Needed: the lower half of a hollow drone arm, which closes the arm, locks it to the body and touches the landing pad first after a crooked landing. Distances run outward from the body's socket, heights from its axis.

- Socket: holds an oval root 30 × 20 mm, 16 mm deep. At 7 mm inside, a boss below and a boss above clamp this half's floor, and a 2.2 mm screw joins them.
- Upper half: carries the motor 144 mm out. Its screw bosses end 43 mm out at height 15.5, and 118 mm out at height 46. The parting line climbs from 0 to 49.
- Lamp: 6 mm barrel, facing down, 148 mm out at height 39.
- The pad's sloping flank meets the arm about 81 mm out, with up to 30 N, and the arm slides down it.
- Motor leads run inside.
- 8,000 a year, left and right alike.

The clamped floor at the root settles how the arm is held: one screw pinches it between two bosses, so arm and body need no other fastener. I leave a 2.4 mm hole there and keep the floor plain.

The material is PA6 with 30 % glass, for stiffness and wear, moulded with a 1.3 mm skin. The shape opens upward, so it leaves a two-part mould without slides.

The bosses of the upper half end deep inside the arm. I bring a sleeve up to each, with a 5.2 mm well from below for the screw's head and driver. Only 1.5 mm of floor lies under the head, so a 6.5 mm screw keeps 5 mm of thread in the boss.

Where the pad's flank rubs, a raised block of 5 × 20 mm takes the wear in place of the thin skin. At the tip a 6.1 mm hole seats the lamp.

The model, in build123d:

```python
"""Front arm bottom."""

import functools
import math
from bisect import bisect
from itertools import accumulate
from build123d import *

CORNERS = ((1, 1), (-1, 1), (-1, -1), (1, -1))
SKIN = 1.5
FRONT_ARM = (144, 60)
ARM_ROOT, SPIGOT = (15, -10, 10, 3, 0), 16
ARM_ROWS = [(0.02, *ARM_ROOT), (0.16, 16.5, -7, 20, 3, 7), (0.47, 16, 11, 39, 3, 27), (0.75, 15, 30, 52, 3, 43), (0.89, 17, 38, 56, (4.5, 3), 48)]
POD, POD_R = (39, 56, (6, 2.6), 49), 19
ARM_SKIN, ARM_PEG, ARM_SCREWS = 1.3, -7, ((0.3, 15.5), (0.82, 46))
ARM_BUMP = (0.56, 38)
CUT = Mode.SUBTRACT


def tan(degrees):
    return math.tan(math.radians(degrees))


def outline(corners, plane=Plane.XY):
    """A flat face through corners (u, v), or (u, v, radius) where they are rounded."""
    spots, ends = [Vector(*c[:2]) for c in corners], []
    for k, (here, corner) in enumerate(zip(spots, corners)):
        back, on = (spots[k - 1] - here).normalized(), (spots[(k + 1) % len(spots)] - here).normalized()
        radius, half = corner[2] if len(corner) > 2 else 0, math.radians(back.get_angle(on)) / 2
        run, bulge = radius / math.tan(half), radius / math.sin(half) - radius
        ends.append((here + back * run, here + (back + on).normalized() * bulge, here + on * run) if radius else (here,))
    edges = []
    for this, following in zip(ends, ends[1:] + ends[:1]):
        edges += [Edge.make_three_point_arc(*this)] if len(this) > 1 else []
        edges += [Edge.make_line(this[-1], following[0])] if (this[-1] - following[0]).length > 1e-6 else []
    return plane.location * Face(Wire(edges))


def oblong(width, height, radius=0, u=0, v=0):
    return [(u + a * width / 2, v + b * height / 2, radius) for a, b in CORNERS]


def stack(levels, ruled=True):
    """A loft through (z, corners)."""
    return Solid.make_loft([outline(corners, Plane.XY.offset(z)).outer_wire() for z, corners in levels], ruled)


def taper(width, height, radius, z0, z1, draft=1.0, u=0, v=0):
    """A rounded block that has these sizes at z0 and draws in toward z1."""
    less = abs(z1 - z0) * tan(draft)
    return stack([(z0, oblong(width, height, radius, u, v)), (z1, oblong(width - 2 * less, height - 2 * less, radius and max(radius - less, 0.2), u, v))])


def post(d, z0, z1, draft=1.0, u=0, v=0):
    """A round boss or hole that has this diameter at z0 and draws in toward z1."""
    plane, long = Plane((u, v, z0), (1, 0, 0), (0, 0, z1 - z0)), abs(z1 - z0)
    return Solid.make_cone(d / 2, d / 2 - long * tan(draft), long, plane) if draft else Solid.make_cylinder(d / 2, long, plane)


def rod(d, z0, z1, u=0, v=0):
    return post(d, z0, z1, 0, u, v)


def section(x, y0, y1, z0, z1, n, mid, slope, side):
    """The outline across X at x: y0 to y1 wide at height mid, z0 to z1 high, n for its fullness. Both halves lean in from mid by slope, the draft."""
    y, half, edges = (y0 + y1) / 2, (y1 - y0) / 2, []
    for high, power in zip((z1 - mid, z0 - mid), n if isinstance(n, tuple) else (n, n)):
        lean = min(slope * abs(high), 0.6 * half)
        turns = [k * math.pi / 400 for k in range(401)]
        rise = [abs(math.sin(t)) ** (2 / power) if 0 < k < 400 else 0 for k, t in enumerate(turns)]
        fine = [Vector(x, y + (half - lean * r) * math.copysign(abs(math.cos(t)) ** (2 / power), math.cos(t)), mid + high * r) for t, r in zip(turns, rise)]
        run = [0, *accumulate((b - a).length for a, b in zip(fine, fine[1:]))]
        spots = [(bisect(run, s := run[-1] * k / 12) - 1, s) for k in range(1, 12)]
        points = [fine[0], *(fine[i] + (fine[i + 1] - fine[i]) * ((s - run[i]) / (run[i + 1] - run[i])) for i, s in spots), fine[-1]]
        ways = [Vector(0, -lean, way * high).normalized() * (run[-1] / 12) for way in (1, -1)]
        edges.append(Edge.make_spline(points, ways, parameters=list(range(13)), scale=False))
    return Wire([edges[side < 0], Edge.make_line((x, y0, mid), (x, y1, mid))] if side else edges)


def rounded(row, depth):
    """Rows that close an end over depth, as a barrel about z that narrows at its tip."""
    x, y0, y1, z0, z1, n, mid = row
    steps = [(f, 1 - (1 - f) ** 4 * 1.3) for f in (0.12, 0.2, 0.3, 0.4, 0.5, 0.6, 0.7, 0.8, 0.87, 0.93, 0.97, 0.99, 1)]
    return [(x + depth * (1 - math.sqrt(1 - f * f)), y0 * f, y1 * f, mid + (z0 - mid) * high, mid + (z1 - mid) * high, n, mid) for f, high in steps]


def even(rows, count=30):
    """Rows at even steps, on curves that pass through the given ones and never overshoot them."""
    flat = [(*r[:5], *(r[5] if isinstance(r[5], tuple) else (r[5], r[5])), r[6]) for r in rows]
    steps = [math.hypot(b[0] - a[0], max(abs(v - u) for u, v in zip(a[1:5], b[1:5]))) for a, b in zip(flat, flat[1:])]
    rates = [[(v - u) / h for u, v in zip(a, b)] for a, b, h in zip(flat, flat[1:], steps)]
    slopes = [rates[0], *([2 * p * q / (p + q) if p * q > 0 else 0 for p, q in zip(a, b)] for a, b in zip(rates, rates[1:])), rates[-1]]
    out = []
    for i in range(count):
        s, k = i * sum(steps) / (count - 1), 0
        while k < len(steps) - 1 and s > steps[k]:
            s, k = s - steps[k], k + 1
        t, h = s / steps[k], steps[k]
        r = [(1 + 2 * t) * (1 - t) ** 2 * a + t * (1 - t) ** 2 * h * p + t * t * (3 - 2 * t) * b + t * t * (t - 1) * h * q for a, b, p, q in zip(flat[k], flat[k + 1], slopes[k], slopes[k + 1])]
        out.append((*r[:5], (r[5], r[6]), r[7]))
    return out


def sculpted(rows, side, wall=0.0, tip=0.0, draft=2.0):
    """One half of a smooth body along X, open at its start; with wall, the room inside it, which reaches past the start and the parting."""
    if wall:
        near = [(rows[max(k - 1, 0)], rows[min(k + 1, len(rows) - 1)]) for k in range(len(rows))]
        rows = [(r[0], *(r[i] + wall * math.hypot(1, (b[i] - a[i]) / (b[0] - a[0])) * (1 if i % 2 else -1) for i in range(1, 5)), *r[5:]) for r, (a, b) in zip(rows, near)]
        rows = [(rows[0][0] - 1, *rows[0][1:]), *rows[1:-1], (rows[-1][0] - wall, *rows[-1][1:])]
    rows = even(rows[:-1] + rounded(rows[-1], wall - tip)[::-1])
    rows = [(*r[:6], r[6] - side * bool(wall)) for r in rows]
    near = [(rows[max(k - 1, 0)], rows[min(k + 1, len(rows) - 1)]) for k in range(len(rows))]
    steep = [min(math.hypot(1, (b[2] - a[2]) / (b[0] - a[0])), 4) for a, b in near]
    return Solid.make_loft([section(*r, tan(draft) * s, side) for r, s in zip(rows, steep)])


def arm_rows(long):
    rows = [(-2 * SPIGOT, *ARM_ROOT), *((share * long, *rest) for share, *rest in ARM_ROWS), (long + POD_R, POD_R, *POD)]
    return [(x, -half, half, *rest) for x, half, *rest in rows]


@functools.cache
def arm_body(long, side, wall=0.0):
    return sculpted(arm_rows(long), side, wall, POD_R).split(Plane.YZ.offset(-SPIGOT - wall))


def arm_wells(long):
    return [post(5.2, z - 19, z - SKIN, 1, share * long) for share, z in ARM_SCREWS]


long = FRONT_ARM[0]

sleeves = [post(7.2, z, z - 19, -1, share * long) for share, z in ARM_SCREWS]
with BuildPart() as arm:
    add([arm_body(long, -1), taper(5, 20, 2.2, 19.5, 14.5, 6, ARM_BUMP[0] * long)])  # with its wear pad
    add(arm_body(long, -1, ARM_SKIN).cut(*sleeves), mode=CUT)
    add([*arm_wells(long), *(rod(2.4, z - 2, z + 1, share * long) for share, z in ARM_SCREWS)], mode=CUT)
    add([rod(2.4, -12, 0, ARM_PEG), rod(6.1, POD[0] - 1, POD[0] + 4, long + 4)], mode=CUT)

result = arm.part
```
